Inside a drone's fuselage, four bulkheads are tied together by an upright member on each side, which also edges the equipment trays and carries small units. One design must serve left and right. y is aft of the rotors' centre, z above the fuselage's axis.

- Bulkheads: 4 mm thick, centred at y −422, −21, 82 and 347. Their openings are 156 mm wide, with sills at z −62.
- Trays lie on the sills, from z −62 to −58.
- Power leads cross to the wing above z 14.
- M3 screws for units, all at z −12. Left: y −290.5, −209.5, 200.5, 289.5. Right: −353.5, −326.5, −281.5, −218.5, 200.5, 289.5.
- At 4 g the trays bring 245 N at y −422 and 98 N at y −110, shared by both sides.
- Dry bay with occasional damp.
- 120 a year.

Loads arrive in the plate's own plane, so depth matters more than thickness. I use 3 mm plywood, 78 mm deep from z −68 to 10, which stays below the wing leads. It is laser-cut, so slots, windows and holes come out in one pass.

The plate stands inside the bulkheads' openings. Four slots, 4.2 mm wide, open at its lower edge and drop 6 mm over the sills. They set the bulkheads' spacing without a jig, and the glue then only has to hold what already fits. The plate runs 5 mm past the outer bulkheads, so the end slots are closed on both sides.

Both sides' screw holes are in every plate, eight in all because two units share a pair. That makes left and right the same piece. Four windows of 64 × 40 mm with 12 mm corners lighten the web between the units.

The model, in OpenSCAD:

```openscad
// Side plate.

$fn = 96;

PLY = 4;
THIN_PLY = 3;
BOLT_HOLE = 3.4;
BULKHEADS = [-424, -23, 80, 345];  // front faces: front, spar, rear spar, rear
SILL_Z = -62;
PLATE_ZS = [-68, 10];
EAR = 9;
CRUISE_ESC = [34, 80, 18];
CRUISE_ESC_Y = 245;
CRUISE_ESC_Z = -12;
AIRSPEED = [20, 18, 9];
AIRSPEED_Y = -340;
FUSE = [26, 54, 22];
FUSE_Y = -250;
BACKUP = [34, 72, 17];

function ear_holes(size, y = 0) = [for (s = [-1, 1]) y + s * (size[1] + EAR) / 2];

PLATE_SCREWS = concat(
    ear_holes(CRUISE_ESC, CRUISE_ESC_Y),
    ear_holes(AIRSPEED, AIRSPEED_Y),
    ear_holes(FUSE, FUSE_Y),
    ear_holes(BACKUP, FUSE_Y)
);

y0 = BULKHEADS[0] - 5;
y1 = BULKHEADS[3] + PLY + 5;
middle = (SILL_Z + PLATE_ZS[1]) / 2;

module rounded_rectangle(size, r) {
    offset(r = r)
        square([size[0] - 2 * r, size[1] - 2 * r], center = true);
}

module plate() {
    rotate([90, 0, 90])
        linear_extrude(height = THIN_PLY, center = true)
            difference() {
                translate([(y0 + y1) / 2, (PLATE_ZS[0] + PLATE_ZS[1]) / 2])
                    rounded_rectangle([y1 - y0, PLATE_ZS[1] - PLATE_ZS[0]], 2);

                // bulkhead slots
                for (y = BULKHEADS)
                    translate([y + PLY / 2, SILL_Z - 10])
                        square([PLY + 0.2, 20], center = true);

                // windows
                for (y = [-155, -70, 30, 135])
                    translate([y, middle])
                        rounded_rectangle([64, 40], 12);

                // screw holes
                for (y = PLATE_SCREWS)
                    translate([y, CRUISE_ESC_Z])
                        circle(d = BOLT_HOLE);
            }
}

plate();
```
